A hand lever pulls this hook to hold a detachable wing against an aircraft's body. Positions are outboard of the joint face and above the chord plane, in mm.
- It swings on a 1.5 mm slotted spring pin (1.7 to 1.8 mm before it is pressed in) in the lever, at -12.5 and 12.5, and lifts by 98 degrees.
- The lane for it is 9.5 wide. The skin is at about 16 over the pin; at the hook's outer end it falls from 15.8 to 15.4 across the lane. Over the wing's edge the floor is at 14.1.
- The wing's catch is undercut by 30 degrees. Its face passes through 3 and 12.5, and its lip is at 13.6.
- Under the lip the opening is 5.5 wide. The notch behind has its floor at 10.95 and ends at 7.4 there.
- Nothing may stand above the skin.
- The loaded aircraft, 19.5 N, may hang from the wing; allow 40 N for a jerk. A rubber buffer in the joint adds a steady 14 N while the latch is shut.
- Used outdoors; 6,000 a year.

Fifty-four newtons, the jerk's 40 and the buffer's 14, through a bar under 2 mm thick call for a stiff plastic, so I mould it in PA6 with 30 % glass.

The bar is 9 mm wide. With a level top at 16, its outer end would stand up to 0.5 mm above the falling skin, so the top slopes from 16 at the pin to 15.4 at that end. This thins the bar from 1.7 mm near the pin to 1.3 mm at the tooth. There the catch bears about 2.2 mm below the bar's middle, so the pull also bends it: about 65 MPa in all, draft included. Moist PA6 with 30 % glass breaks at about 100 MPa. The inner corner between bar and tooth is still sharp, though, and a rise in stress of just over one half there would reach that. Before the hook is made, this corner needs a radius of 0.3 mm, which clears the catch's lip, and a moist sample must hold the 54 N.

The tooth leans 30 degrees like the catch, and a pull draws it down into the notch. Only its middle 5 mm is undercut, to pass the opening under the lip; it starts with 0.15 mm of gap. The tooth ends at 11.2 mm, 0.25 mm above the notch's floor.

Moulded upright, both the undercut and the eye would need slides. I lay the hook on its side and part it through the middle, so both lie along the pull. The outline tapers 1 degree from there. Between the lever's cheeks the spring pin can open to 1.7 to 1.8 mm and would bind in a 1.7 mm eye. The eye is 1.9 mm, so that the hook swings free.

CAD program (FreeCAD, mm):

```python
"""Latch hook."""

import math

import FreeCAD as App
import Part
from FreeCAD import Vector

DRAFT = 1  # degrees on injection mouldings
LATCH_TOP = 16
HOOK_PIVOT = (-12.5, 12.5)
HOOK_W = 9
HOOK_BAR = 1.8
HOOK_FALL = 0.6  # of the bar's top toward its outer end, which keeps it under the skin
HOOK_EYE = 2.2
HOOK_CATCH = 3
HOOK_END = 7
HOOK_TIP = 11.2
UNDERCUT, HOOK_GAP, HOOK_BARB_W = 30, 0.15, 5  # barb and catch both lean, so that the pull draws the hook down
LATCH_EYE_D = 1.9  # the spring pin can open to 1.8 between the lever's cheeks


def slope(degrees):
    return math.tan(math.radians(degrees))


def prism(points, ys):
    """A polygon in x and z drawn out between ys."""
    corners = [Vector(x, ys[0], z) for x, z in points]
    outline = Part.makePolygon(corners + corners[:1])
    return Part.Face(outline).extrude(Vector(0, ys[1] - ys[0], 0))


def on_catch(z, gap=0.0):
    """The point at height z on the undercut face that takes the hook's pull."""
    return HOOK_CATCH + gap + (z - HOOK_PIVOT[1]) * slope(UNDERCUT), z


def hook_outline(y):
    """It shrinks by its draft from the middle to the flanks."""
    (x, z), less = HOOK_PIVOT, abs(y) * slope(DRAFT)
    top, under, eye, end, low = LATCH_TOP - less, LATCH_TOP - HOOK_BAR + less, HOOK_EYE - less, HOOK_END - less, HOOK_TIP + less
    throat = on_catch(under, HOOK_GAP + less)
    points = [
        (x - eye, z),
        (x - 0.6 + less, top),
        (end - 0.2, top - HOOK_FALL),
        (end, z),
        (end - 1.2, low),
        (throat[0], low),
        throat,
        (x + eye + 1, under),
        (x + eye, z),
    ]
    corners = [Vector(px, y, pz) for px, pz in points]
    lines = [Part.LineSegment(a, b).toShape() for a, b in zip(corners, corners[1:])]
    arc = Part.Arc(corners[-1], Vector(x, y, z - eye), corners[0]).toShape()
    return Part.Wire(lines + [arc])


tip, throat = on_catch(HOOK_TIP + 0.4, HOOK_GAP), on_catch(LATCH_TOP - HOOK_BAR, HOOK_GAP)
hook = Part.makeLoft([hook_outline(y) for y in (-HOOK_W / 2, 0, HOOK_W / 2)], True, True)
barb = prism(
    [throat, tip, (tip[0], HOOK_TIP), (throat[0] + 1, HOOK_TIP), (throat[0] + 1, throat[1])],
    (-HOOK_BARB_W / 2, HOOK_BARB_W / 2),
)
hook = hook.fuse(barb).removeSplitter()
eye = Part.makeCylinder(LATCH_EYE_D / 2, 2 * HOOK_W, Vector(HOOK_PIVOT[0], -HOOK_W, HOOK_PIVOT[1]), Vector(0, 1, 0))
hook = hook.cut(eye)

result = hook
Part.show(result)
```
